- Guides a motor's signal cable out through the rear cap and holds its rubber grommet.
- Datum: the foot's face, centred on the cable; x across the motor.
- Cap: a flat pad 26 mm wide in x, with a 7.5 mm cable hole in the middle and M3 threads 4.8 mm deep at x = ±8. A gasket 25.6 x 13 mm, squeezed to 0.4 mm, lies between.
- Cable: 6 mm, in a grommet of 8.5 mm outside. Pull on the cable is taken inside the cap.
- M3 x 14 screws with 5.7 mm heads come from above.
- Splash, dust, up to 100 °C.
- Room: 15 mm high.
- 30,000 a year.

With the cable's pull taken elsewhere, this part only has to grip rubber and press on a gasket. Glass-filled nylon, moulded, is stiff enough for that when hot.

The foot is 25 x 13 mm and 2 mm thick, and covers the gasket but for 0.3 mm at each end. A solid block would sink and warp, so above the foot there are only three joined tubes and a thin wall at each end. The middle tube has an 8 mm hole at its top, opening to 8.2 at the foot, and squeezes the 8.5 mm grommet round the cable.

The outer tubes are 7 mm across at the foot and carry the screws' force straight down to it. At 9.6 mm high they leave 14 - 9.6 - 0.4 = 4 mm of screw in the cap's 4.8 mm thread. All walls taper by 1° and the holes by 0.6°, so the part leaves a simple mould with three core pins.

The part in build123d (millimetres):

```python
"""Encoder outlet."""

from build123d import *

M3_CLEAR = 3.4
DRAFT = 1.5
FEED_BLOCK = (25, 13, 9.6)
FEED_WALL = 1.5
FEED_SCREWS = 16
FEED_HOLE_D = 8


def polygon(points, plane=Plane.XY, radius=0):
    with BuildSketch(plane) as sketch:
        Polygon(*points, align=None)
        if radius:
            fillet(sketch.vertices(), radius)
    return sketch.sketch


def rectangle(x0, x1, y0, y1, radius=0):
    return polygon([(x0, y0), (x1, y0), (x1, y1), (x0, y1)], radius=radius)


def circle(diameter, at=(0, 0)):
    with BuildSketch() as sketch:
        with Locations(at):
            Circle(diameter / 2)
    return sketch.sketch


def drafted(sketch, start, end, angle=DRAFT):
    """A flat sketch drawn from z = start to z = end, narrowing on its way."""
    face = sketch.face()
    body = Solid.extrude_taper(face if face.normal_at().Z > 0 else -face, (0, 0, abs(end - start)), angle)
    return (body if end > start else body.mirror(Plane.XY)).translate((0, 0, start))


def outlet_pins():
    """The holes for the grommet and the two screws."""
    holes = [(FEED_HOLE_D, 0), *[(M3_CLEAR, k * FEED_SCREWS / 2) for k in (-1, 1)]]
    return [drafted(circle(diameter + 0.2, (x, 0)), 0, FEED_BLOCK[2], 0.6) for diameter, x in holes]


w, l, h = FEED_BLOCK
with BuildPart() as outlet:
    add(drafted(rectangle(-w / 2, w / 2, -l / 2, l / 2, 1.5), 0, FEED_WALL + 0.5, 1))
    add(drafted(circle(FEED_HOLE_D + 2 * FEED_WALL + 0.4), 0, h, 1))
    for k in (-1, 1):
        add(drafted(circle(7, (k * FEED_SCREWS / 2, 0)), 0, h, 1))
        add(drafted(rectangle(*sorted((k * (w / 2 - 0.2), k * (w / 2 - 2))), -l / 2 + 1, l / 2 - 1), 0, h, 1))
    add(outlet_pins(), mode=Mode.SUBTRACT)

result = outlet.part
```
